A fitter needs a rough visual mark for the zero position of a robot's first, upright joint before the exact gauge goes in. The mark sits on the joint's fixed rim, of 250 mm radius, which has two M6 threads 18 and 46 mm above its foot, and is sighted against a boss on the turning skirt; the skirt has a radius of 292 mm and its lower edge is 140 mm above the same foot. It carries no load, must never touch the skirt, and is needed 300 times a year.

The mark has to be seen from outside, so it must stick out past the skirt. I bend a 32 mm wide strip of 3 mm steel into an angle. One leg lies on the rim with two 6.6 mm holes, and the other runs outwards to a radius of 300 mm.

A V notch, 7 mm deep, is cut in its end. The notch's root lies at 293 mm, just outside the skirt's outline, so the skirt hides none of it. The upper leg ends about 72 mm above the foot, which leaves 68 mm below the skirt. Laser cutting and one bend are enough for a part with no load, and the powder coat keeps rust off.

The model, in FreeCAD:

```python
"""Sync plate. Its notch stands under the skirt's rear boss when axis 1 is at zero."""

import math
import FreeCAD as App
import Part
from FreeCAD import Vector

HOLLOW_RADIUS = 250
COVER_SHEET = 3
SYNC_LINE = [(HOLLOW_RADIUS + COVER_SHEET / 2, 6), (HOLLOW_RADIUS + COVER_SHEET / 2, 70), (300, 70)]
SYNC_THREADS = [(0, 18), (0, 46)]  # (y, z)


def outline(points, start, middle, end):
    """A face from a run of points, closed by an arc from its last point to its first."""
    arc = Part.Arc(start, middle, end).toShape()
    return Part.Face(Part.Wire([*Part.makePolygon(points).Edges, arc]))


def strip(line, thick, bend, y):
    """The section of a bent sheet about its middle line."""
    (x, bottom), (_, top), (end, _) = line
    inner, outer = x + thick / 2, x - thick / 2
    under, over = top - thick / 2, top + thick / 2
    cx, cz = inner + bend, under - bend

    def arc(r):
        s = r * math.sqrt(0.5)
        return Part.Arc(Vector(cx - r, y, cz), Vector(cx - s, y, cz + s), Vector(cx, y, cz + r)).toShape()

    inside = Part.makePolygon([Vector(cx, y, under), Vector(end, y, under), Vector(end, y, over), Vector(cx, y, over)])
    outside = Part.makePolygon([Vector(outer, y, cz), Vector(outer, y, bottom), Vector(inner, y, bottom), Vector(inner, y, cz)])
    return Part.Face(Part.Wire([*inside.Edges, arc(bend + thick), *outside.Edges, arc(bend)]))


tip = SYNC_LINE[-1][0]
plate = strip(SYNC_LINE, COVER_SHEET, COVER_SHEET, -16).extrude(Vector(0, 32, 0))

# notch, its corner rounded to radius 1
leg = math.sqrt(0.5)
low = Vector(tip - 7 + leg, -leg, 0)
high = Vector(tip - 7 + leg, leg, 0)
middle = Vector(tip - 7 + math.sqrt(2) - 1, 0, 0)
notch = outline([low, Vector(tip + 1, -8, 0), Vector(tip + 1, 8, 0), high], high, middle, low)
plate = plate.cut(notch.extrude(Vector(0, 0, 80)))

for y, z in SYNC_THREADS:
    plate = plate.cut(Part.makeCylinder(6.6 / 2, COVER_SHEET, Vector(HOLLOW_RADIUS, y, z), Vector(1, 0, 0)))

result = plate
Part.show(result)
```
